- Purpose: hold a swivelling head on the end of a post and set its turning friction.
- Datum: lower face of the thrust washer that it presses on, on the swivel axis.
- Washer: 48 mm bore, 74 mm outside.
- Spigot: steel, M45 x 1, threaded from 1 to 6 mm below the datum, with a 0.7 mm chamfer at its end. Cables leave through its 36 mm bore, which must stay open.
- Load: 1 kN of axial preload, set by feel and then kept for years.
- Surroundings: a round cavity 75 mm across, open below. Its side is open only at the front, over 64 mm. The head can be swung ±30° round the spigot.
- Dry indoor air; 200 a year.

The ring is 68 mm across and 6 mm high. That leaves 3.5 mm to the cavity wall, too little for a spanner from the side. Two 4.2 mm holes at 29 mm radius take a pin spanner from below.

About 4.3 mm of full thread engages. One kilonewton on roughly π × 45 × 4.3 / 2 = 300 mm² is 3.3 MPa, so aluminium is ample.

The setting must not creep, so an M3 set screw locks the thread. Its position after adjustment is unknown, and it can be reached only from the front. Three tapped holes at 120° put one within 60° of the opening, and swinging the head brings that down to 30°.

Bearing face and thread are turned in one chucking, which keeps the face square to the thread and the friction even over the swing. The ring is then parted off, faced, and drilled and tapped in a jig.

CAD program (CadQuery, mm):

```python
"""Pan nut."""

from math import cos, radians, sin
import cadquery as cq


def polar(radius, angle):
    return radius * cos(radians(angle)), radius * sin(radians(angle))


def pairs(*spots):
    return [(side * x, y) for x, y in spots for side in SIDES]


SIDES = (1, -1)
PAN_THREAD = (45, 1)
PAN_NUT = (68, 6)
PAN_NUT_PINS = 29
PAN_NUT_PIN_D = 4.2


def radial_plane(radius, angle, z):
    """Faces away from the post's axis."""
    return cq.Plane(origin=(*polar(radius, angle), z), xDir=(0, 0, 1), normal=(*polar(1, angle), 0))


PAN_NUT_GRUBS = (90, 210, 330)  # the set screw goes into the hole that comes to face the cavity's front opening

across, high = PAN_NUT
part = (
    cq.Workplane("XY")
    .circle(across / 2)
    .circle(PAN_THREAD[0] / 2)
    .extrude(-high)
    .pushPoints(pairs((PAN_NUT_PINS, 0)))
    .hole(PAN_NUT_PIN_D)  # for a pin spanner
)
for a in PAN_NUT_GRUBS:
    part = part.cut(cq.Workplane(radial_plane(across / 2, a, -high / 2)).circle(3 / 2).extrude(-across / 4))

result = part
```
